- Two of these stand either side of a belt pulley and carry its shaft, in each joint drive of a wearable assist suit. One design must do both places.
- Datum: shaft axis, on the face toward the pulley. The pulley's flange turns 1 mm from that face.
- Bearing: 28 × 8 mm, put in by hand from the pulley side.
- Foot: stands on a base 62 mm below the axis, held from below by two M4 screws 15 mm apart and placed by a 3 mm dowel between them that stands 5 mm up. Screws and dowel are in line, 5 mm from the datum face, in the middle of a slot 10.2 mm wide and 2 mm deep; the 62 mm are to its floor.
- In the outer place: a brake hub with a 25 mm spigot, 1.5 mm long, held by four M3 screws at 18.5 mm radius, at 60, 120, 240 and 300°. Their heads are on the pulley side.
- In the inner place: an 8 mm stop pin, 22 mm below the axis.
- Load: 610 N downward at the bearing; 27 N·m in the plane at the stops.
- 40 a year.

One piece for both places halves the set-ups, so every cheek has the brake's holes and the stop pin's hole. It is milled from 7075, 10 mm thick. The bearing seat is 8 mm deep and 28.01 mm across, for a slide fit. The 2 mm floor behind it holds the outer ring, and its 25 mm bore centres the brake's spigot.

Only 1 mm is free toward the flange, so the M3 heads sink 3.5 mm deep. Their 6 mm pockets just clear the bearing seat and set the 24 mm outer radius. The stop pin presses into a 7.98 mm hole.

The leg is 26 mm wide. In bending, 27 N·m on 26 × 10 mm gives 24 MPa. The screw at the foot is pulled harder, about 1.3 kN, so the M4 threads are 10 mm deep in the hard alloy.

CAD program (build123d, mm):

```python
"""Cheek."""

import math
from build123d import *

PITCH = {2: 0.4, 3: 0.5, 4: 0.7, 5: 0.8, 6: 1, 8: 1.25}
CORE = {2: 1.6, 3: 2.5, 4: 3.3, 5: 4.2, 6: 5, 8: 6.8}
CLEAR = {2: 2.4, 3: 3.4, 4: 4.5, 5: 5.5, 6: 6.6, 8: 8.5}
DEPTH = {2: 5, 3: 8, 4: 10, 5: 12, 6: 12}  # of a blind thread
LEAD_IN = 0.5
PRESS, SLIP = 0.02, 0.01  # the stop pin's hole is so much under the pin's size, and the bearing's seat so much over the bearing's
BEARING_OD = 28
BEARING_W = 8
CHEEK_T = 10
CHEEK_R = 24
CHEEK_HALF = 13
CHEEK_BORE = 25
CHEEK_SCREW = 7.5
CHEEK_SINK = 2
CHEEK_PIN = 3
CHEEK_PIN_DEPTH = 6
HUB_BOLT_R, HUB_BOLT_ANGLES, HUB_HEAD_D, HUB_HEAD_H = 18.5, (60, 120, 240, 300), 6, 3.5
STOP_PIN = 8
STOP_R = 22
BASE_TOP = -60
CHEEK_LOW = BASE_TOP - CHEEK_SINK
HIGH = (Align.CENTER, Align.CENTER, Align.MAX)
Y = Vector(0, 1, 0)
Z = Vector(0, 0, 1)


def polar(r, angle):
    return r * math.cos(math.radians(angle)), r * math.sin(math.radians(angle))


def mouths(points, out):
    """Hole mouths at the points, on a face that looks along out."""
    return Locations(*[Plane(Vector(*p), z_dir=out) for p in points])


def drill_depth(d, depth):
    """Full-diameter depth of the core hole under a blind thread."""
    return depth + 3 * PITCH[d]


def drilled(d, depth, point=False):
    Cylinder(d / 2, depth, align=HIGH, mode=Mode.SUBTRACT)
    if point:
        with Locations((0, 0, -depth)):
            Cone(0, d / 2, 0.3 * d, align=HIGH, mode=Mode.SUBTRACT)


def tapped(d, depth=None):
    depth = depth or DEPTH[d]
    drilled(d, depth)
    drilled(CORE[d], drill_depth(d, depth), point=True)


def coned(d, across):
    Cone(d / 2, across / 2, (across - d) / 2, align=HIGH, mode=Mode.SUBTRACT)


def seat(d, depth):
    drilled(d, depth)
    coned(d, d + 2 * LEAD_IN)


def corners(sketch, keep):
    return [v for v in sketch.vertices() if keep(v.X, v.Y)]


def cheek_outline():
    with BuildSketch() as outline:
        Circle(CHEEK_R)
        Rectangle(2 * CHEEK_HALF, -CHEEK_LOW, align=(Align.CENTER, Align.MAX))
        fillet(corners(outline, lambda x, y: abs(math.hypot(x, y) - CHEEK_R) < 0.01 and y not in (0, CHEEK_R)), 5)
    return outline.sketch


HUB_BOLTS = [polar(HUB_BOLT_R, a) for a in HUB_BOLT_ANGLES]
CHEEK_TAPS = [(s * CHEEK_SCREW, CHEEK_LOW, CHEEK_T / 2) for s in (-1, 1)]
CHEEK_DOWEL, STOP_AT = (0, CHEEK_LOW, CHEEK_T / 2), (0, -STOP_R)

with BuildPart() as cheek:
    extrude(cheek_outline(), CHEEK_T)
    with mouths([(0, 0, 0)], -Z):
        seat(BEARING_OD + SLIP, BEARING_W)
        drilled(CHEEK_BORE, CHEEK_T)
    with mouths(HUB_BOLTS, -Z):
        drilled(CLEAR[3], CHEEK_T)
        drilled(HUB_HEAD_D, HUB_HEAD_H)
    with mouths([STOP_AT], -Z):
        drilled(STOP_PIN - PRESS, CHEEK_T)
    with mouths(CHEEK_TAPS, -Y):
        tapped(4)
    with mouths([CHEEK_DOWEL], -Y):
        drilled(CHEEK_PIN, CHEEK_PIN_DEPTH, point=True)

result = cheek.part
```
